A hinge joins a robot's rear panel to its lid, but the lid's skirt stands 4 mm further out than the panel. This part makes up the difference under the fixed leaf. Take the point midway between the leaf's two screws as datum.

- The screws are M5, 42 mm apart on a level line.
- The leaf is 62 mm wide and reaches from 7.5 mm below the screws to 22.5 mm above.
- The lid's skirt ends 24 mm above the screws and must move freely.
- The hinge passes up to 6 N m of friction to the panel.
- Rain and splashes reach it.
- 200 are needed yearly.

The 4 mm step is a stock sheet thickness, so the part is a flat laser-cut plate of 5052-H32 with no machining on its faces. It is tumbled to take off the burrs, then powder coated.

Two 5.5 mm holes let the leaf's screws pass through to the panel, so the spacer needs no fixing of its own.

Its outline is 64 × 26 mm with 1 mm corners. The lower edge is level with the leaf's, which gives the leaf full support below the screws. The upper edge ends 18.5 mm above them, 5.5 mm short of the lid's skirt. In width it covers the whole leaf and stands out 2 mm at one end.

The part in build123d (millimetres):

```python
"""Hinge spacer. Lies on z = 0, with its screws on y = 0; it stands out past the leaf toward +x."""

from build123d import *

CLEAR = {3: 3.4, 4: 4.5, 5: 5.5, 6: 6.6}
HINGE_W = 62
HINGE_PITCH = 42
SPACER_T, SPACER_W, SPACER_H = 4, 64, 26

with BuildPart() as spacer:
    with BuildSketch():
        with Locations(((SPACER_W - HINGE_W) / 2, SPACER_H / 2 - 7.5)):
            RectangleRounded(SPACER_W, SPACER_H, 1)
        with GridLocations(HINGE_PITCH, 0, 2, 1):
            Circle(CLEAR[5] / 2, mode=Mode.SUBTRACT)
    extrude(amount=SPACER_T)

result = spacer.part
```
